- Sits at the very front of a racing drone. It supports the two feet of an aluminium camera cage and holds a radio dipole ahead of them.
- Datum: midway between the cage's two M3 screws, which stand upright at y = ±13, and midway in height between base plate and cage.
- The base plate's top lies at z = -5 and its front edge at x = 5. The cage's feet rest at z = +5; each covers 6 mm across and 7.5 mm fore and aft.
- Dipole: lies across the craft at x = 9.5, z = -1. Its barrel is 6 mm in diameter and 38 mm long, with thinner rods to a total span of 146 mm.
- A coaxial lead, 1.1 mm thick, leaves the barrel's middle at right angles. It must start straight, and its plug passes a 3.6 mm square opening.
- The dipole is pushed in by hand and must stay put in crashes; no metal may surround it.
- 100 a year.

The dipole wants no metal round it, and the shape joins a spacer, a tube and an angled lead way. Nylon powder printing makes that in one piece without supports, at 100 a year without a tool.

A round-ended block 35 x 9 mm and 10 mm high fills the space between plate and cage feet, with 3.6 mm holes for the screws. A foot 14 mm wide carries the barrel tube in front, 8.5 mm outside and 24 mm long, with a small collar at each end.

Printed bores vary, so the seat is reamed to 5.9 mm, 0.1 mm under the barrel. A 1.3 mm slit along the underside lets it spring open for a push fit by hand, and lets the 1.1 mm lead pass as the barrel slides in.

The lead has its own way, 3.6 mm square, rising 35 degrees backward through a tapering horn above the tube. The plug is fed up behind the barrel; then the barrel is turned until the lead runs straight. This is done before the holder goes onto the base plate, whose edge leaves only 3.0 mm behind the barrel, too little for the plug. The tube's collars reach 0.85 mm below plate level but clear the plate's edge by 1.2 mm. The cut at plate level, to 0.2 mm past that edge, takes nothing off at these sizes; it only guards the plate's room if they change.

The part in CadQuery (millimetres):

```python
"""Nose holder. Carries the cage's feet over the bottom plate and the receiver's dipole ahead of them; the origin lies between its screws."""

from math import radians, tan
import cadquery as cq

PRINTED_M3 = 3.6
LEAD_IN = 0.5
ARM_T = 5
BOTTOM_T = 2.5
BODY_W = 37
NOSE = 77
RAIL_Y = 13
CAMERA_W = 20
CAGE_FRONT_SCREW = 72
SLEEVE_D = 9
GRIP = 0.1
SLIT = 1.3
DIPOLE_X = 81.5
DIPOLE_Z = -1
DIPOLE_BARREL = 6
DIPOLE_TUBE_D = 8.5
DIPOLE_TUBE_L = 24
HORN = [(79, -1, 11, 18), (78.4, 3, 9, 10), (77.2, 6, 6, 6), (76.6, 8, 4.6, 4.6)]  # x, z, length and width of its sections
LEAD_WAY, LEAD_RISE = 3.6, 35  # for the dipole's coaxial lead and its U.FL plug
ON_BASE = (True, True, False)


def make_seat(d, length):
    """The room of a seat that grips a diameter d, led in at both ends."""
    r = (d - GRIP) / 2
    return (
        cq.Workplane("XY")
        .polyline([(0, 0), (r + LEAD_IN, 0), (r, LEAD_IN), (r, length - LEAD_IN), (r + LEAD_IN, length), (0, length)])
        .close()
        .revolve(360, (0, 0, 0), (0, 1, 0))
    )


def horn_section(centre, level, length, width):
    """The rounded outline of the horn at a level."""
    face = cq.Face.makePlane(width, length, cq.Vector(centre - CAGE_FRONT_SCREW, 0, level))
    return face.fillet2D(0.45 * length, face.Vertices()).outerWire()


x, z, behind = DIPOLE_X - CAGE_FRONT_SCREW, DIPOLE_Z, DIPOLE_BARREL / 2 + LEAD_WAY
seat = make_seat(DIPOLE_BARREL, DIPOLE_TUBE_L).translate((x, -DIPOLE_TUBE_L / 2, z))

arm = cq.Workplane("XY", origin=(0, 0, -ARM_T)).slot2D(2 * RAIL_Y + SLEEVE_D, SLEEVE_D, 90).extrude(2 * ARM_T)
foot = cq.Workplane("XY", origin=(x / 2, 0, -ARM_T)).box(x, CAMERA_W - 6, ARM_T + z, centered=ON_BASE)
horn = cq.Workplane(obj=cq.Solid.makeLoft([horn_section(*section) for section in HORN]))

tube = cq.Workplane("XZ", origin=(x, DIPOLE_TUBE_L / 2, z)).circle(DIPOLE_TUBE_D / 2).extrude(DIPOLE_TUBE_L)
for y in (DIPOLE_TUBE_L / 2, 2 - DIPOLE_TUBE_L / 2):
    tube = tube.union(cq.Workplane("XZ", origin=(x, y, z)).circle(DIPOLE_TUBE_D / 2 + 0.6).extrude(2))

# the dipole's lead is fed up behind the barrel, leaves it straight toward the horn's back and keeps it in the middle
feed = (
    cq.Workplane("XZ")
    .polyline([(x, z), (x - behind, z + behind * tan(radians(LEAD_RISE))), (x - behind, z - DIPOLE_TUBE_D), (x, z - DIPOLE_TUBE_D)])
    .close()
    .extrude(LEAD_WAY / 2, both=True)
)
lead = (
    cq.Workplane("XZ", origin=(x, 0, z))
    .transformed(rotate=(0, 0, -LEAD_RISE))
    .moveTo(-x, 0)
    .rect(2 * x, LEAD_WAY)
    .extrude(LEAD_WAY / 2, both=True)
)
slit = cq.Workplane("XY", origin=(x, 0, z - DIPOLE_TUBE_D)).box(SLIT, DIPOLE_TUBE_L, DIPOLE_TUBE_D, centered=ON_BASE)
screws = (
    cq.Workplane("XY", origin=(0, 0, -2 * ARM_T))
    .pushPoints([(0, RAIL_Y), (0, -RAIL_Y)])
    .circle(PRINTED_M3 / 2)
    .extrude(4 * ARM_T)
)
bottom = cq.Workplane("XY", origin=(0, 0, -ARM_T - BOTTOM_T)).box(
    2 * (NOSE - CAGE_FRONT_SCREW) + 0.4, BODY_W, BOTTOM_T, centered=ON_BASE
)

result = (
    arm.union(foot)
    .union(horn)
    .union(tube)
    .cut(seat)
    .cut(feed.union(lead))
    .cut(slit)
    .cut(screws)
    .cut(bottom)
)
```
